Moving frame of a prosthetic finger's knuckle; 250 a year. Datum: centre of the 3 mm knuckle pin, along y; x to the fingertip, z to the finger's back.

- Cheeks outside leave 12.3 mm. A fixed wheel inside, 13.7 mm across, is 6 wide.
- Pin and worm shaft run in bronze bushes: 4.5 mm seats, flanges 0.5 thick, inside.
- Worm: 5 long, centred at x −9.5, z 0, shaft along z. Its thrust is 2.1 kN upward.
- Gearmotor: 10 x 41.8 mm along x at z 12, face at x −1.3, M5.5 x 0.5 nose 2 long. Its bevel gears cross above the worm.
- The finger's nylon tube, 17 to 19 mm wide, starts at x 7.5. Its dog-point screw, 1.5 mm, comes in at x 18, 30° off −z toward −y.
- A snap-on cover has 1.9 mm pips at x 0.8, z 6.3.
- A 1.2 mm tendon runs forward from the wheel, close under the motor: at y 2, its middle rises from z 5.2 at the pin to 5.8 at x 28.
- The fixed floor, 4.6 mm from the pin, shall stop the finger at 12° and 102° of bend.

Worst load on the tube: 320 N along z, at x 26.

The tube must be held over a motor that already fills most of its width. I let the bracket grow a sleeve round the motor: 11.6 mm outside, 10.1 inside, from x 7.5 to 28. Its wall is only 0.75 mm. The 320 N bend it with 320 x 18.5 = 5.9 N m, which is about 90 MPa in the full round. At its root the wheel's slot runs on to x 8 and takes 5.7 mm out of its underside; there it is about 160 MPa. The worm's 2.1 kN strain the thin upper support far more, so the bracket is steel. 42CrMo4 is milled as sold, at 30 HRC, then nickel-plated; no hardening can warp the bores.

The sleeve's end wall, 2 mm thick, takes the motor's thread. A 1.6 mm hole receives the tube's screw.

The body is 12 mm wide. A 7.2 mm slot for wheel and flanges leaves cheeks of 2.4 mm. Two supports, 2.8 mm thick, stand 6.1 mm apart and hold the worm with 0.05 mm of play at each end. The upper one gets the thrust and is braced by a gusset toward the motor.

The lug under the pin has two flats. Each lies flat on the floor at one end of the travel.

The part in FreeCAD (millimetres):

```python
"""Gear bracket."""

import math
import FreeCAD as App
import Part
from FreeCAD import Vector

MODULE = 0.5
POCKET_R = 2.1
OPEN, TRAVEL = 12, 90  # knuckle angle when fully open, and its travel
MOTOR_Z = 12
WHEEL_TEETH = 25
WHEEL_HALF = 3
WHEEL_FLAT = 4.6
WHEEL_SHIFT = 0.2
WORM_PITCH_D = 6.3
WORM_LENGTH = 5
WORM_X = -(WORM_PITCH_D + MODULE * (WHEEL_TEETH + 2 * WHEEL_SHIFT)) / 2
BUSH_D = 4.5
FLANGE_T = 0.5
THRUST_PLAY = 0.05
SIDE_PLAY = 0.1
BRACKET_W, BRACKET_REAR, LUG_R, MOTOR_PLATE, HEAD_END, SUPPORT_T, SLOT_ENDS, SLOT_TOP, WINDOW_FRONT = 12, -13, 5.4, (-3.3, -1.3), 7.5, 2.8, (-6.6, 8), 8.1, -5
SLOT_HALF = WHEEL_HALF + SIDE_PLAY + FLANGE_T
WINDOW_HALF = WORM_LENGTH / 2 + THRUST_PLAY + FLANGE_T
SUPPORT_Z = WINDOW_HALF + SUPPORT_T
SPIGOT_D, SPIGOT_END = 11.6, 28  # a closed sleeve in the tube; 320 N on a finger's root bear on it with 5 MPa
TUBE_SCREW_X = 18
TUBE_SCREW_TURN = 30
DOG = (1.5, 0.65)
PIP_AT = (0.8, 6.3)
GEARMOTOR = (10, 41.8)
MOTOR_NOSE = 5.5


def sin(degrees):
    return math.sin(math.radians(degrees))


def cos(degrees):
    return math.cos(math.radians(degrees))


ALONG_X = Vector(1, 0, 0)
ALONG_Y = Vector(0, 1, 0)


def rounded_outline(corners):
    """A face through (x, y) or (x, y, corner radius)."""
    points = [Vector(c[0], 0, c[1]) for c in corners]
    bends = []  # start, middle and end of each corner
    for i, (x, y, *radius) in enumerate(corners):
        p = points[i]
        if radius:
            r = radius[0]
            before = (points[i - 1] - p).normalize()
            after = (points[(i + 1) % len(points)] - p).normalize()
            angle = before.getAngle(after) / 2
            inward = (before + after).normalize()
            setback = r / math.tan(angle)
            bends.append((p + before * setback, p + inward * (r / math.sin(angle) - r), p + after * setback))
        else:
            bends.append((p, p, p))
    edges = []
    for i, (start, middle, end) in enumerate(bends):
        edges.append(Part.LineSegment(bends[i - 1][2], start).toShape())
        if len(corners[i]) > 2:
            edges.append(Part.Arc(start, middle, end).toShape())
    return Part.Face(Part.Wire(edges))


def bracket_profile():
    """Side view of the gear bracket: two worm supports, the upper with a gusset, the motor plate and the lug, whose flanks lie on the fixed floor at the ends of the travel."""
    top, under, closed, midway = MOTOR_Z + BRACKET_W / 2, MOTOR_Z - BRACKET_W / 2, OPEN + TRAVEL, OPEN + TRAVEL / 2
    heel = (WHEEL_FLAT - SUPPORT_Z * cos(OPEN)) / sin(OPEN)
    throat = (WHEEL_FLAT + under * cos(closed)) / sin(closed)
    corner = WHEEL_FLAT / cos(TRAVEL / 2)
    return rounded_outline([(BRACKET_REAR, -SUPPORT_Z), (heel, -SUPPORT_Z), (corner * sin(midway), -corner * cos(midway), LUG_R), (throat, under, 1.6),
                            (SPIGOT_END, under), (SPIGOT_END, top), (MOTOR_PLATE[0], top), (MOTOR_PLATE[0], SLOT_TOP, 1.6), (SLOT_ENDS[0], SUPPORT_Z, 1.6), (BRACKET_REAR, SUPPORT_Z), (BRACKET_REAR, WINDOW_HALF),
                            (WINDOW_FRONT, WINDOW_HALF, 1.6), (WINDOW_FRONT, -WINDOW_HALF, 1.6), (BRACKET_REAR, -WINDOW_HALF)])


TUBE_SCREW_SEAT = (App.Placement(Vector(TUBE_SCREW_X, 0, MOTOR_Z), App.Rotation(ALONG_X, 180 - TUBE_SCREW_TURN))
                   * App.Placement(Vector(0, 0, SPIGOT_D / 2), App.Rotation()))  # on the spigot's palm side, beside the tendon; z points outward
DOG_HOLE = DOG[0] + 0.1

side, half = bracket_profile(), BRACKET_W / 2
bracket = side.translated(Vector(0, -half, 0)).extrude(Vector(0, BRACKET_W, 0))

# round head
start, length = MOTOR_PLATE[0] - 1, SPIGOT_END - MOTOR_PLATE[0] + 2
head = Part.makeBox(length, 2 * BRACKET_W, BRACKET_W, Vector(start, -BRACKET_W, MOTOR_Z))
head = head.cut(Part.makeCylinder(half, length, Vector(start, 0, MOTOR_Z), ALONG_X))
bracket = bracket.cut(head)

# spigot for the motor tube
spigot = Part.makeBox(SPIGOT_END, 2 * BRACKET_W, 2 * BRACKET_W, Vector(HEAD_END, -BRACKET_W, MOTOR_Z - BRACKET_W))
spigot = spigot.cut(Part.makeCylinder(SPIGOT_D / 2, SPIGOT_END, Vector(HEAD_END, 0, MOTOR_Z), ALONG_X))
bracket = bracket.cut(spigot)

# round back of the worm supports
bottom, height = -SUPPORT_Z - 1, 2 * (SUPPORT_Z + 1)
back = Part.makeBox(BRACKET_W, 2 * BRACKET_W, height, Vector(BRACKET_REAR + half - BRACKET_W, -BRACKET_W, bottom))
back = back.cut(Part.makeCylinder(half, height, Vector(BRACKET_REAR + half, 0, bottom)))
bracket = bracket.cut(back)

# slot for the wheel
slot = Part.makeBox(SLOT_ENDS[1] - SLOT_ENDS[0], 2 * SLOT_HALF, 20, Vector(SLOT_ENDS[0], -SLOT_HALF, SLOT_TOP - 20))
slot = slot.makeFillet(POCKET_R, [e for e in slot.Edges if e.BoundBox.ZLength > 1])
bracket = bracket.cut(slot)

bracket = bracket.cut(Part.makeCylinder(GEARMOTOR[0] / 2 + 0.05, SPIGOT_END - MOTOR_PLATE[1] + 1, Vector(MOTOR_PLATE[1], 0, MOTOR_Z), ALONG_X))
bracket = bracket.cut(Part.makeCylinder(MOTOR_NOSE / 2, 5, Vector(MOTOR_PLATE[0] - 1, 0, MOTOR_Z), ALONG_X))  # M5.5 x 0.5 for the gearhead's nose
bracket = bracket.cut(Part.makeCylinder(BUSH_D / 2, 2 * BRACKET_W, Vector(0, -BRACKET_W, 0), ALONG_Y))
bracket = bracket.cut(Part.makeCylinder(BUSH_D / 2, 2 * BRACKET_W, Vector(WORM_X, 0, -BRACKET_W)))
bracket = bracket.cut(Part.makeCylinder(1, 2 * BRACKET_W, Vector(PIP_AT[0], -BRACKET_W, PIP_AT[1]), ALONG_Y))
bracket = bracket.cut(Part.makeCylinder(DOG_HOLE / 2, 3, Vector(0, 0, -2)).transformed(TUBE_SCREW_SEAT.toMatrix()))

result = bracket.removeSplitter()
Part.show(result)
```
